- Underbody of a toy quadcopter, flooded by fresh water, dropped on grass. Datum: ground under the centre; z up, nose −y, left +x; mm.
- Motors: 8 x 20, upright at (±45, ±45), base z 13.9.
- Upper shell: X-shaped rim, supplied, at z 23.5; bosses 3.2; 1.4 x 5 screws 37.5 along each arm, rear right 35.
- Four 0.5 leads along each arm.
- Cell: 38 x 20 x 7.5, enters from the nose, base z 15.1; socket beside it at x 13.5, its two 1.2 supply leads held at x 20.9.
- Flight board: underside z 23.5, screws (13, 5.5), (−13, −7.5); switch lever leaves right, z 21.3.
- Camera cover: below z 13, screws (±12.6, −4.8); lead at (−13.35, 2).
- Door: 34 wide, pivots x ±12.6, y −21.6, z 14.3; drops 0.9; needs 0.7 N upward.
- Lamp lenses: 15.3 x 5.6 ovals, 48.3 along arms.
- Pegs: skids 1.8 at (±12.9, −16/16.5); guards 1.1, 7.3 outboard of motors.
- 100,000 yearly.

So many neighbours in one piece call for moulding, and falls call for a tough plastic: ABS, 1 mm thick. Everything draws along z, so the mould needs no slides.

Each motor stands on ledges in a cup whose bore is 9.3 mm at the bottom. Four tapered ribs grip the can and leave room round it for leads and water. Four slits, 0.85 mm wide at the top, drain the cup. The feet run down the cups' outboard sides.

The door's lift comes from a leaf cut from the belly floor, 9 x 1 x 14.4 mm. It is moulded 0.4 mm too high for preload. With the 0.9 mm drop it bends 1.3 mm, at 0.9 % strain.

Two ribs 21 mm apart guide the 20 mm cell, and two rails keep it 1.1 mm off the floor. The arm screws enter from below through wells, whose rims rise 0.8 mm above the seam to centre the upper shell. A notched rib at each well holds the leads down while the hull is closed.

The model, in build123d:

```python
"""Lower shell."""

import functools
import math
from build123d import *

SPACING = 90  # motor to motor
POD = SPACING / math.sqrt(2)  # centre to a motor
ARMS = (45, 135, 225, 315)  # rear left, rear right, front right, front left
SEAM = 23.5  # height at which the shells meet
WALL = 1.0
DRAFT = 1.0
WAIST = 22.7  # centre to the rim between two arms
WAIST_REACH = 5.2  # how flat the rim runs there
APEX_X = 8.3  # the upper shell's crests meet left of the centre
RIM = ((32, 8.2), (54, 5.2), (64.6, 7.5), (72.6, 0))
DOME = ((27.5, 32.7, 0.46, 0.66, 0.24, 0.94), (54, 28.4, 0, 0.6, 0.38, 0.97), (POD, 27.3, 0, 0.65, 0.25, 1), (POD, 27.3, 0, 0.65, 0.25, 1))
KEEL = ((28, 14.6, 0, 0.73, 0.26, 1), (54, 18.8, 0, 0.6, 0.4, 1), (POD, 19.5, 0, 0.65, 0.25, 1), (POD, 19.5, 0, 0.65, 0.25, 1))
DOME_TOP = (APEX_X, 36.5, 0.07, 0.68, 0.58)
KEEL_TOP = (0, 14.3, 0.005, 0.9, 0.8)
VENT_W, VENT_PITCH, VENT_LEAN = 1.0, 2.5, 10
UPPER_VENTS = (22.6, 26, (31.4, 31.1, 30.7, 30.1))  # first slot along the arm, height of the sills, of each slot's far end
LOWER_VENTS = (24.3, 21.2, (16.4, 16.3, 16.2))  # ends 1 mm higher would leave a feather edge inside
MOTOR_D = 8
MOTOR_L = 20
MOTOR_TOP = 33.9
MOTOR_FOOT = MOTOR_TOP - MOTOR_L
CUP_D, CUP_FOOT, CUP_WALL = 11.3, 11, 1.0
SLITS, SLIT_W, SLIT_TOP = (-118, -70, 70, 118), 0.85, 16.2
CUP_RIBS, RIB = (-148, -35, 35, 148), 0.95
FOOT = ((0, 3.9, 6.1, 3.9, 1.05), (CUP_FOOT + 0.3, 2.4, 6.35, 4.6, 1.5), (21.6, 2.2, 6.55, 5, 1.6))  # height, inboard, outboard, width, corner
PEG_X, PEG_BOSS, PEG_HOLE, PEG_FOOT = 7.3, 2.9, 1.1, 19  # socket for the guard's peg
SCREW_L = 5
PILOT, CLEAR, BOSS_D, WELL_D, PILOT_DEEP = 1.1, 1.7, 3.2, 3.1, 5
ARM_SCREWS = (37.5, 35, 37.5, 37.5)  # along each arm; the odd one lets the upper shell seat one way only
SPIGOT = 0.8  # the upper bosses stand this deep in the lower ones
COMB_AT = 3.65
COMB_W = 0.9
COMB_SILL = 16.5
LENS_AT = 48.3
LENS_L = 15.5
LENS_W = 5.8
BELLY_Z, BELLY_W, BELLY_FRONT, BELLY_REAR, BELLY_R = 13, 32, -20.5, 21, 4
FLOOR = BELLY_Z + WALL
BAY_W, BAY_FRONT, BAY_RIB, RAIL_X, RAIL_H = 21, -13, 1.1, 7, 1.1
BAY_STEP = (12, 1.5)  # behind this the ribs stay so far under the board's solder joints
SKID_SOCKETS, SKID_PEG, SKID_TOP = [(x, y) for x in (-12.9, 12.9) for y in (-16, 16.5)], 1.8, FLOOR + 2.6
DRAINS, DRAIN = [(x, y) for x in (-13.5, 13.5) for y in (-12, 12)], (1.5, 3.2)
SOCKET_SIZE = (3, 7, 5.8)
SOCKET_AT = (13.5, -10, SKID_TOP + SOCKET_SIZE[2] / 2)
RUNNERS = ((-1, 5), (1, 3.5))  # side, reach ahead of the socket's middle; the outer one lets water past its end to the drain
LEAD_BEND = 3.7
GRIP_X, GRIP_YS, GRIP_T = SOCKET_AT[0] + 2 * LEAD_BEND, (-18.2, -20.5), 1.2  # two slotted ribs pinch the battery socket's supply leads
GRIP_W, GRIP_SILL, GRIP_TOP = 1.0, 18.2, 22
DOOR_W = 34
WING_Y = -22.4
MOUTH_Y = -18
HINGE_Y = -21.6
HINGE_Z = 14.3
PIN_D = 1.5
HOOK_X = 12.6
HOOK_W = 1.8
CHEEK_R = 1.5
CHEEK_OUT = 14.8
CHEEK_TOP = 16.2
DOOR_DROP = 0.9
DOOR_SILL = FLOOR + DOOR_DROP + 0.05
LEAF_W, LEAF_ROOT, LEAF_TIP, LEAF_SLIT, LEAF_PRELOAD = 9, -6, -20.4, 1.0, 0.4
LEAF_RISE = DOOR_SILL - FLOOR + LEAF_PRELOAD
JAMB_X, JAMB_Y, JAMB_Z = 15.6, -24.6, 21.5  # a lug at the top of each side of the doorway stops the shut door
BOARD_POSTS = ((13, 5.5), (-13, -7.5))
SWITCH_SIZE = (4.5, 8.6, 4.4)
LEVER, LEVER_TRAVEL = (6, 2, 1.5), 2
LINK_AT, LINK_SLOT = (-13.35, 2), (3, 5)  # where the camera's plug passes the belly
COVER_SCREWS = ((12.6, -4.8), (-12.6, -4.8))
UP = Vector(0, 0, 1)
ON_FLOOR = (Align.CENTER, Align.CENTER, Align.MIN)


def on_arm(angle, along, across=0.0, z=0.0):
    return Vector(along, across, z).rotate(Axis.Z, angle)


def pods():
    return PolarLocations(POD, len(ARMS), ARMS[0])


def arm_screws():
    return [(p.X, p.Y) for p in (on_arm(angle, along) for angle, along in zip(ARMS, ARM_SCREWS))]


def post(d, z0, z1, at=(0, 0), draft=DRAFT):
    """A round boss or pin, d across at its free end z1, which grows toward its root z0."""
    low, high = sorted((z0, z1))
    radius = {z1: d / 2, z0: d / 2 + (high - low) * math.tan(math.radians(draft))}
    return Solid.make_cone(radius[low], radius[high], high - low, Plane((*at, low)))


def wedge(*levels):
    """A tapered block through rectangles (z, x0, x1, y0, y1)."""
    rings = [[(x0, y0, z), (x1, y0, z), (x1, y1, z), (x0, y1, z)] for z, x0, x1, y0, y1 in levels]
    sides = [[a[k - 1], a[k], b[k], b[k - 1]] for a, b in zip(rings, rings[1:]) for k in range(4)]
    return Solid(Shell([Face(Wire.make_polygon(corners)) for corners in (rings[0], *sides, rings[-1])])).fix()


def rib(x0, x1, y0, y1, root, top):
    """A rib of these sizes at its top, with 0.6 degrees of draft."""
    grow = abs(top - root) * math.tan(math.radians(0.6))
    return wedge((root, x0 - grow, x1 + grow, y0 - grow, y1 + grow), (top, x0, x1, y0, y1))


def half_arm(side, inset, angle, hand):
    """Control nets of the four patches of skin on one side of an arm, from the waist to the tip of the pod."""
    rows, (top_x, top_z, fall, upright, crown) = (DOME, DOME_TOP) if side > 0 else (KEEL, KEEL_TOP)
    along, across = on_arm(angle, 1), on_arm(angle, 0, hand)
    top = Vector(top_x, 0, top_z - side * inset)

    def flank(rim, crest, share):
        rise = share * (crest.Z - SEAM)
        return rim + UP * rise + Vector(crest.X - rim.X, crest.Y - rim.Y).normalized() * abs(rise) * 0.05

    def crest_start(arm):
        way = (on_arm(arm, rows[0][0]) + Vector(top_x * (rows[0][2] - 1), 0)) / 3
        return way - UP * side * fall * way.length

    sections = []
    for (u, v), (crest_u, crest_z, skew, steep, inward, high) in zip(RIM, rows):
        rim = (along * u + across * (v - inset * 1.03) if v else along * (u - inset)) + UP * SEAM
        crest = along * crest_u + Vector(top_x * skew, 0, crest_z - side * inset * 1.04)
        shoulder = rim + (crest - rim) * inward + UP * (crest.Z - SEAM) * (high - inward)
        sections.append([rim, flank(rim, crest, steep), shoulder, crest])
    root, neck, bulge, tip = sections

    # The waist is shared with the next arm, and the skin runs through it without a crease
    ours, theirs = crest_start(angle), crest_start(angle + 90 * hand)
    rim, onward = (along + across).normalized() * (WAIST - inset) + UP * SEAM, (along - across).normalized() * WAIST_REACH
    share = (ours + theirs).length / 2 / (crown * math.hypot(rim.X - top.X, rim.Y))
    waist = [rim, flank(rim, Vector(0, 0, top.Z), upright), top + (ours + theirs) / 2 / share, top]
    leave = [onward, onward - (waist[1] - waist[0]) * share / 3, (onward + (ours - theirs) / 2) / 2 - (waist[2] - waist[1]) * share * 2 / 3, ours]

    steps = (21, RIM[1][0] - RIM[0][0], RIM[2][0] - RIM[1][0])
    columns = []
    for w, go, r, n, b, t in zip(waist, leave, root, neck, bulge, tip):
        before, after = (r - w).dot(across) / steps[0], (n - r).dot(across) / steps[1]
        at_root, at_neck = (n - w) / (steps[0] + steps[1]), (b - r) / (steps[1] + steps[2])
        at_root += across * ((2 * before * after / (before + after) if before * after > 1e-9 else 0) - at_root.dot(across))
        at_neck -= across * at_neck.dot(across)
        at_bulge, at_tip = along * (t - b).dot(along) * 0.55, across * b.dot(across) * 0.55
        columns.append([w, w + go, r - at_root * steps[0] / 3, r, r + at_root * steps[1] / 3, n - at_neck * steps[1] / 3,
                        n, n + at_neck * steps[2] / 3, b - at_bulge, b, b + at_bulge, t + at_tip, t])
    grid = [list(row) for row in zip(*columns)]
    return [grid[k:k + 4] for k in range(0, 12, 3)]


@functools.cache
def hull(side, inset=0.0):
    """The X-shaped body above (1) or below (-1) the seam, inset from its skin."""
    nets = [net for angle in ARMS for hand in (1, -1) for net in half_arm(side, inset, angle, hand)]
    rim = Wire([Edge.make_bezier(*(row[0] for row in net)) for net in nets])
    return Solid(Shell([Face(rim), *(Face.make_bezier_surface(net) for net in nets)])).fix()


@functools.cache
def vents(side):
    """The blades of steel that form the vent slots: above on every side of every arm, below on the two flanks."""
    first, sill, ends = UPPER_VENTS if side > 0 else LOWER_VENTS
    blades = []
    for angle in ARMS:
        for hand in (1, -1):
            if side < 0 and abs(on_arm(angle, 1, hand).X) < 1:
                continue
            for k, end in enumerate(ends):
                way = on_arm(angle + hand * (90 + side * VENT_LEAN), 1)
                start = on_arm(angle, first + k * VENT_PITCH, hand * 10)
                skin = min((p for p, _ in hull(side).find_intersection_points(Axis(start + UP * end, way))), key=lambda p: (p - start).length)
                back, rise = (skin - start).dot(way), end + 2 * side - sill
                flare = abs(rise) * math.tan(math.radians(2))
                blade = wedge((sill, back + flare, 5, -VENT_W / 2, VENT_W / 2), (sill + rise, back - flare / 2, 5 + flare, -VENT_W / 2 - flare / 2, VENT_W / 2 + flare / 2))
                blades.append(Plane(start, x_dir=way).location * blade)
    return blades


def cup_slits():
    blade = wedge((CUP_FOOT - 1, 3.4, 6.65, -SLIT_W / 2 - 0.33, SLIT_W / 2 + 0.33), (SLIT_TOP, 4.4, 6.3, -SLIT_W / 2, SLIT_W / 2))
    return [pod * Rot(Z=turn) * blade for pod in pods() for turn in SLITS]


def belly(inset=0.0, top=21.0):
    """The flat-bottomed tray that carries the battery."""
    with BuildPart() as tray:
        with BuildSketch(Plane.XY.offset(BELLY_Z + inset)):
            with Locations((0, (BELLY_FRONT + BELLY_REAR) / 2)):
                RectangleRounded(BELLY_W - 2 * inset, BELLY_REAR - BELLY_FRONT - 2 * inset, BELLY_R - inset)
        extrude(amount=top - BELLY_Z - inset, taper=-DRAFT)
    return tray.part


def doorway(gap=0.0, sill=FLOOR):
    """What the door takes of the lower shell: its two wings and the mouth of the bay."""
    wings = Solid.make_box(DOOR_W - 2 * gap, 12, SEAM - BELLY_Z + 1, Plane((-DOOR_W / 2 + gap, WING_Y - gap - 12, BELLY_Z - 1)))
    mouth = Solid.make_box(BAY_W - 2 * gap, 8, SEAM - sill, Plane((-BAY_W / 2 + gap, MOUTH_Y - 8, sill)))
    return wings + mouth


def hook_notches():
    return [Solid.make_box(HOOK_W + 0.3, 6, 12, Plane((x - HOOK_W / 2 - 0.15, HINGE_Y - 2.9, BELLY_Z - 1))) for x in (HOOK_X, -HOOK_X)]


def leaf(thick=WALL, width=LEAF_W):
    """The door's spring as moulded, rising from the bay's floor."""
    with BuildPart() as part:
        with BuildSketch(Plane.YZ):
            Polygon((LEAF_ROOT + 1, BELLY_Z), (LEAF_ROOT, BELLY_Z), (LEAF_TIP, BELLY_Z + LEAF_RISE), (LEAF_TIP, BELLY_Z + LEAF_RISE + thick),
                    (LEAF_ROOT, BELLY_Z + thick), (LEAF_ROOT + 1, BELLY_Z + thick), align=None)
        extrude(amount=width / 2, both=True)
    return part.part


def notch(width, sill, top, half_length):
    """A slot along y with draft and a flared mouth, into which leads are pressed."""
    flare = top - 0.8
    return wedge(*[(z, -w / 2, w / 2, -half_length, half_length) for z, w in ((sill, width), (flare, width + (flare - sill) * 0.03), (top + 0.1, width + 0.8))])


def comb(angle, along):
    """Holds a motor lead and a lamp lead on each side of a screw well. Its notches run down to the floor, so the arm drains into the belly."""
    top = SEAM - 0.4
    notches = [Pos(X=x) * notch(COMB_W, COMB_SILL, top, 0.8) for x in (COMB_AT, -COMB_AT)]
    return (Location(on_arm(angle, along), (0, 0, angle + 90)) * (rib(-9, 9, -RIB / 2, RIB / 2, BELLY_Z, top) - notches)) & hull(-1, WALL / 2)


def lead_grip(y):
    """Strain relief of the supply leads, which are glued in between its two ribs."""
    return (Pos(GRIP_X, y) * (rib(-2.2, 2.2, -GRIP_T / 2, GRIP_T / 2, BELLY_Z, GRIP_TOP) - notch(GRIP_W, GRIP_SILL, GRIP_TOP, 0.8))) & hull(-1, WALL / 2)


def lever_notch():
    """Open to the seam, so that the lever drops in with the board."""
    half, sill = (LEVER[1] + LEVER_TRAVEL + 1) / 2, SEAM - (SWITCH_SIZE[2] + LEVER[2] + 0.8) / 2
    return wedge((sill, -WAIST - 1, 2 - WAIST, -half, half), (SEAM + 1, -WAIST - 1.3, 2 - WAIST, -half - 0.25, half + 0.25))


def jamb():
    """The left stop of the door: a rib beside the doorway, with a lug that reaches behind the wing."""
    side = DOOR_W / 2
    upright = (rib(side - 0.5, side + 1.1, JAMB_Y - 5, JAMB_Y, BELLY_Z, SEAM) & hull(-1, WALL / 2)) - doorway()
    return upright + (rib(JAMB_X, side + 0.5, JAMB_Y - 5, JAMB_Y - 0.05, JAMB_Z, SEAM) & hull(-1, WALL + 0.03))


def foot():
    with BuildPart() as part:
        for z, inboard, outboard, width, corner in FOOT:
            with BuildSketch(Plane.XY.offset(z)):
                with Locations(((inboard + outboard) / 2, 0)):
                    RectangleRounded(outboard - inboard, width, corner)
        loft(ruled=True)
        fillet(part.faces().sort_by(Axis.Z)[0].edges(), 0.7)
    return part.part


def cup():
    with BuildPart() as part:
        add(post(CUP_D, SEAM - 1.2, CUP_FOOT))
        fillet(part.edges().sort_by(Axis.Z)[0], 0.7)
        add([foot(), post(PEG_BOSS, SEAM - 0.8, PEG_FOOT, (PEG_X, 0))])
    return part.part


def cup_bore():
    """The motor's room, with four crush ribs that grip the can and carry its rim."""
    with BuildPart() as part:
        add(post(CUP_D - 2 * CUP_WALL, SEAM + 1, CUP_FOOT + CUP_WALL + 0.1))
        for turn in CUP_RIBS:
            guide = wedge((CUP_FOOT, MOTOR_D / 2 - 0.14, 6, -RIB / 2 - 0.1, RIB / 2 + 0.1), (19.6, MOTOR_D / 2 + 0.02, 6, -RIB / 2, RIB / 2), (20.4, 4.7, 6, -RIB / 2 + 0.02, RIB / 2 - 0.02))
            add(Rot(Z=turn) * (guide + rib(3, 4.5, -RIB / 2, RIB / 2, CUP_FOOT, MOTOR_FOOT)), mode=Mode.SUBTRACT)
        add(post(PEG_HOLE, SEAM, PEG_FOOT - 1, (PEG_X, 0), 0.5))
    return part.part


def oval(gap=0.0):
    """The outline of a lamp lens, on an arm that lies along x."""
    with BuildPart() as part:
        with BuildSketch(Plane.XY.offset(BELLY_Z)):
            with Locations((LENS_AT, 0)):
                Ellipse(LENS_L / 2 - gap, LENS_W / 2 - gap)
        extrude(amount=SEAM - BELLY_Z - 1)
    return part.part


def hinge_lug():
    """Two cheeks and the pin between them, for the door's left hook."""
    with BuildPart() as part:
        with BuildSketch(Plane.YZ.offset(BAY_W / 2)):
            with Locations((HINGE_Y, HINGE_Z)):
                Circle(CHEEK_R)
            Polygon((HINGE_Y, HINGE_Z - CHEEK_R), (BELLY_FRONT + 1.6, BELLY_Z + 0.2), (BELLY_FRONT + 3, BELLY_Z + 0.2), (BELLY_FRONT + 2.95, CHEEK_TOP), (WING_Y, CHEEK_TOP), (WING_Y, HINGE_Z), align=None)
        extrude(amount=CHEEK_OUT - BAY_W / 2)
        add(hook_notches()[0], mode=Mode.SUBTRACT)
        with Locations((HOOK_X, HINGE_Y, HINGE_Z)):
            Cylinder(PIN_D / 2, HOOK_W + 1, rotation=(0, 90, 0))
    return part.part


@functools.cache
def make_lower_shell():
    screws = arm_screws()
    with BuildPart() as shell:
        add(hull(-1))
        add(belly())
        with pods():
            add(cup())
        add(hull(-1, WALL), mode=Mode.SUBTRACT)
        add(belly(WALL, SEAM + 1), mode=Mode.SUBTRACT)
        with pods():
            add(cup_bore(), mode=Mode.SUBTRACT)
        add(cup_slits() + vents(-1) + [Rot(Z=angle) * oval() for angle in ARMS], mode=Mode.SUBTRACT)
        add([doorway(), lever_notch(), *hook_notches()], mode=Mode.SUBTRACT)
        with Locations((0, WING_Y, CHEEK_TOP)):  # a clear way in for the battery plug
            Box(2 * CHEEK_OUT, 6, 5, align=ON_FLOOR, mode=Mode.SUBTRACT)
        with Locations((0, LEAF_ROOT, BELLY_Z - 1)):
            Box(LEAF_W + 2 * LEAF_SLIT, LEAF_ROOT - BELLY_FRONT + 1, WALL + 2, align=(Align.CENTER, Align.MAX, Align.MIN), mode=Mode.SUBTRACT)
        add(leaf())
        for left in (hinge_lug(), jamb()):
            add([left, left.mirror(Plane.YZ)])

        # Screw wells, whose rims centre the upper shell's bosses
        add([comb(angle, along) for angle, along in zip(ARMS, ARM_SCREWS)])
        add([post(WELL_D + 2 * RIB, BELLY_Z, SEAM + SPIGOT, at, 0.6) & (hull(-1, WALL / 2) + post(8, SEAM, SEAM + 2, at)) for at in screws])
        add([post(WELL_D, BELLY_Z, SEAM - WALL, at, 0.6) for at in screws] + [post(BOSS_D + 0.2, SEAM + 1, SEAM, at, 6) for at in screws], mode=Mode.SUBTRACT)
        add([post(CLEAR, SEAM + 0.5, SEAM - 2, at) for at in screws], mode=Mode.SUBTRACT)

        # Bay ribs, rails, the socket's runners, posts and bosses
        root, rear = FLOOR - 0.4, BELLY_REAR - WALL + 0.3
        for x in (-1, 1):
            wall = rib(*sorted((x * BAY_W / 2, x * (BAY_W / 2 + BAY_RIB))), BAY_FRONT, rear, root, SEAM)
            wall -= wedge((SEAM - BAY_STEP[1], -BAY_W, BAY_W, BAY_STEP[0] + 0.1, rear + 1), (SEAM + 1, -BAY_W, BAY_W, BAY_STEP[0], rear + 1))
            add(wall)
            add(wedge(*[(z, x * RAIL_X - w / 2, x * RAIL_X + w / 2, y, rear) for z, w, y in ((root, 1.1, MOUTH_Y - 1), (FLOOR + RAIL_H, 1, MOUTH_Y + 3))]))
        x, y, _ = SOCKET_AT
        add([rib(x + side * 1.5 - 0.5, x + side * 1.5 + 0.5, y - ahead, y + 4, root, SKID_TOP) for side, ahead in RUNNERS] + [lead_grip(y) for y in GRIP_YS])
        add([post(BOSS_D, root, SEAM, at) for at in BOARD_POSTS] + [post(BOSS_D, root, BELLY_Z + SCREW_L - WALL + 0.3, at) for at in COVER_SCREWS])
        add([post(SKID_PEG + 2 * RIB, root, SKID_TOP, at) for at in SKID_SOCKETS])
        add([post(PILOT, SEAM + 0.5, SEAM - PILOT_DEEP, at, 0.3) for at in BOARD_POSTS], mode=Mode.SUBTRACT)
        add([post(PILOT, BELLY_Z - 0.5, BELLY_Z + PILOT_DEEP, at, 0.3) for at in COVER_SCREWS], mode=Mode.SUBTRACT)
        add([post(SKID_PEG, BELLY_Z - 0.5, FLOOR + 3, at, 0.5) for at in SKID_SOCKETS], mode=Mode.SUBTRACT)
        with BuildSketch(Plane.XY.offset(BELLY_Z - 0.5)):
            with Locations(*DRAINS):
                SlotOverall(DRAIN[1], DRAIN[0], rotation=90)
            with Locations(LINK_AT):
                RectangleRounded(*LINK_SLOT, 0.4)
        extrude(amount=WALL + 0.8, mode=Mode.SUBTRACT)
    return shell.part


result = make_lower_shell()
```
